Two tall rear doors of a kiosk meet in the middle with a 6 mm gap, each held there by a single bolt near half height, so a push of 300 N on a free corner would twist the door inward. This part stops both doors' free corners; one is fitted at the sill and one at the head. A shut door's inner edge lies 32 mm inside its outer face and its end stands 4 mm clear of sill or head, where the sill is a 3 mm steel floor split in line with the door gap and the head is a steel hollow section. The year's need is 120.

One straight stop across the gap serves both doors: 320 mm long, it backs each of them over 157 mm. It stands 25 mm high, and with 4 mm of clearance the doors lap it by 21.

I cut it by laser from 6 mm S235 and weld it on edge. If 300 N acts on its upper edge and a 50 mm length resists, the stress at the weld is 300 × 25 / (50 × 6² / 6) = 25 MPa. In 3 mm sheet it would be 100 MPa, and the edge would give by 300 × 25³ / (3 × 210,000 × 50 × 3³ / 12) = 0.07 mm, so 3 mm would carry this push too. I keep 6 mm as a reserve against kicks and against bottles and bins knocked on the sill.

At the sill the same piece bridges the split in the floor and keeps both halves in line. The two free corners are rounded to 8 mm, as attendants reach past them. The plate is symmetrical, so one shape fits sill and head.

CAD program (CadQuery, mm):

```python
"""Door rebate."""

import cadquery as cq

REBATE = (320, 25)
REBATE_T = 6


def make_door_rebate():
    """A door can't twist about its bolt while both its free corners lie on one."""
    return (
        cq.Workplane("XY")
        .box(*REBATE, REBATE_T, centered=(True, False, False))
        .edges("|Z and >Y")
        .fillet(8)
    )


result = make_door_rebate()
```
